- Twelve M10 screws clamp a robot's cast aluminium link arm to the output of its elbow reducer. This part lies under their heads and keeps them from sinking into the casting.
- Screws: evenly spaced on an 84 mm circle, 35 mm long, heads 16 mm across, each tightened to 48 kN.
- The casting is 18 mm thick under the part, and its holes are 11 mm. At least 12 mm of each screw must remain in the reducer's thread.
- Pressure on the casting: at most 170 MPa.
- The recess for the part is 104 mm across.
- Inside a well with a 106 mm opening, where a few splashes get in. 300 a year.

Straight on the casting, each head would bear on the 106 mm² between its rim and the hole: 48 kN gives 450 MPa, far too much for cast aluminium. Twelve washers would have little room to grow, so one ring joins all the seats.

With a 65 mm bore and 103 mm outside, less the twelve 11 mm holes, it covers 3,870 mm². That is 323 mm² for each screw, and 149 MPa. The outside leaves 0.5 mm all round in the recess.

The heads still press 450 MPa on the ring, so it is wear plate of 450 HB, hard as delivered. At 4 mm thick it leaves 13 mm of screw in the thread. A flat ring with plain holes is a laser job with no tooling. Tumbling takes off the burrs, which would otherwise spoil the seat, and the ring is blackened.

CAD program (FreeCAD, mm):

```python
"""Elbow pressure ring."""

import math

import FreeCAD as App
import Part
from FreeCAD import Vector

CLEARANCE = {3: 3.4, 4: 4.5, 5: 5.5, 6: 6.6, 8: 9, 10: 11, 12: 13.5, 20: 22}  # ISO 273


def polar(radius, angle):
    return radius * math.cos(math.radians(angle)), radius * math.sin(math.radians(angle))


def circle_of(count, diameter, start=0):
    return [polar(diameter / 2, start + 360 * k / count) for k in range(count)]


PRESSURE_RING_T = 4
PRESSURE_RING_WIDTH = {12: 22, 10: 19}


def pressure_ring_size(points, m):
    """Bore and outside."""
    circle = 2 * math.hypot(*points[0])
    return circle - PRESSURE_RING_WIDTH[m], circle + PRESSURE_RING_WIDTH[m]


def cleared(shape, points, m, grip):
    """Clearance holes over the joint face."""
    return shape.cut([Part.makeCylinder(CLEARANCE[m] / 2, grip, Vector(x, y, 0)) for x, y in points])


def ring(bore, outside, width):
    return Part.makeCylinder(outside / 2, width).cut(Part.makeCylinder(bore / 2, width))


points = circle_of(12, 84)
m = 10
grip = 22

part = ring(*pressure_ring_size(points, m), PRESSURE_RING_T)
part = cleared(part, points, m, grip)

result = part
Part.show(result)
```
